A gas spring and a coil spring share the load in a balanced arm, the coil lying round the gas spring. Design the seat that passes the coil's force to the gas spring's end fitting; one sits at each end, so 900 a year.

Datum is the face of the end fitting, a steel eye 20 x 14 mm across. It screws onto an M10 stud, 14 mm long, and needs at least 8 mm of thread. The gas spring's shoulder clamps your part against the eye; that shoulder is 28 mm across at one end and 14 mm at the other.

The coil is 42.5 mm outside, of 6 mm wire, 378 mm long when free, with closed ends. It pushes with up to 1.6 kN and must stay centred, clear of the 28 mm tube, which is 205 mm long. The arm is closed and dry.

One turned ring in C45 serves both ends, since eye, stud and coil are the same at each. The hole is 10.5 mm for the M10 stud.

The flange has the coil's own 42.5 mm diameter and is 3 mm thick. A spigot of 30 mm stands 2 mm into the coil, whose inside is 30.5 mm, and so keeps its ends off the tube. Together they are 5 mm thick, which leaves 9 mm of the stud for the eye.

Between its ends the seats alone don't keep the coil clear. It is 10 times as long as its mean diameter of 36.5 mm, where about 5 is the limit between parallel ends, so it bows from some 0.4 kN and rubs on the tube. So the gas spring's designer is asked to put a tight nylon sleeve on the tube, 28 x 30 mm and 205 mm long, for the coil to slide on. The seat suits it: the sleeve ends at the spigot and has the same 30 mm, which leaves the coil 0.25 mm all round. The 155 mm or so over the bare rod are 4.2 times the mean diameter, short enough to stand by themselves. The gas spring doesn't have this sleeve yet; until it does, the coil's need to stay clear of the tube is missed.

The eye supports the seat over only 14 mm in its narrow direction. About 600 N of the coil's force lies beyond each long edge, 7.3 mm out on average; on a section 26 x 5 mm that gives some 40 MPa, easy for C45. The part is turned, drilled and parted off in one chucking, then blackened.

CAD program (OpenSCAD, mm):

```openscad
// Coil seat.

$fn = 96;

COIL_D = 42.5;
COIL_WIRE = 6;
COIL_FLANGE = 3;
COIL_SEAT_T = 5;

pilot_d = COIL_D - 2 * COIL_WIRE - 0.5;
bore_d = 10.5;
edge = 0.5;
eps = 0.01;

// A turned flange and pilot. Outside corners are chamfered by edge.
module stepped() {
    rotate_extrude()
        polygon([
            [0, 0],
            [COIL_D / 2 - edge, 0],
            [COIL_D / 2, edge],
            [COIL_D / 2, COIL_FLANGE - edge],
            [COIL_D / 2 - edge, COIL_FLANGE],
            [pilot_d / 2, COIL_FLANGE],
            [pilot_d / 2, COIL_SEAT_T - edge],
            [pilot_d / 2 - edge, COIL_SEAT_T],
            [0, COIL_SEAT_T]
        ]);
}

difference() {
    stepped();
    translate([0, 0, -eps])
        cylinder(d = bore_d, h = COIL_SEAT_T + 2 * eps);
}
```
